- Carries the calf pad of a wheelchair leg rest and lets it tilt.
- It stands out sideways from a 4.5 mm steel leaf. Datum: the leaf's face.
- An M8 bolt runs through leaf and axle, and clamps the axle between the leaf and a large washer at its free end.
- The pad's bracket has two ears that turn on the axle. Their outer faces are at 0 and 128 mm.
- A coil spring, 15 mm inside and 14 mm long when fitted, sits between the second ear and the washer. It presses the bracket against the leaf.
- Load: 150 N across the axle, 97 mm from the leaf.
- Splash and disinfectant.
- Two per chair, 20,000 a year.

The axle works as a cantilever and as a spacer that lets the bolt be tightened without squeezing the bracket. Plain tube suits both, so I saw it from 14 x 2.8 mm tube in S355 and zinc plate it.

The length is the bracket's 128 mm plus the spring's 14, which is 142 mm. That sets the spring's squeeze, and with it the friction that holds the pad's tilt, however tight the bolt is.

The 14 mm outside passes through the spring's 15 mm bore. The 8.4 mm bore takes the M8 bolt.

At the leaf the bending moment is 150 x 97 = 14.6 N·m. The tube's section modulus is 234 mm³, so bending alone puts 62 MPa into it. The thick wall also gives broad end faces, which bear on the leaf and keep the axle square to it as long as the bolt is tight. The tube only butts against the leaf, so the bolt must pull with at least 14.6 N·m x 98.5 mm² / 234 mm³ = 6.1 kN, or the joint gapes under the load. Tighten it to 20 N·m: at a nut factor of 0.2 that gives 12.5 kN, which adds 127 MPa of compression to the tube. The total is 189 MPa, against a yield of 355 MPa.

The model, in OpenSCAD:

```openscad
// Calf axle.

$fn = 96;

calf_axle_d = 14;
calf_axle_l = 142;
calf_axle_wall = 2.8;

eps = 0.01;

module calf_axle() {
    rotate([-90, 0, 0])
        difference() {
            cylinder(d = calf_axle_d, h = calf_axle_l);
            translate([0, 0, -eps])
                cylinder(r = calf_axle_d / 2 - calf_axle_wall, h = calf_axle_l + 2 * eps);
        }
}

calf_axle();
```
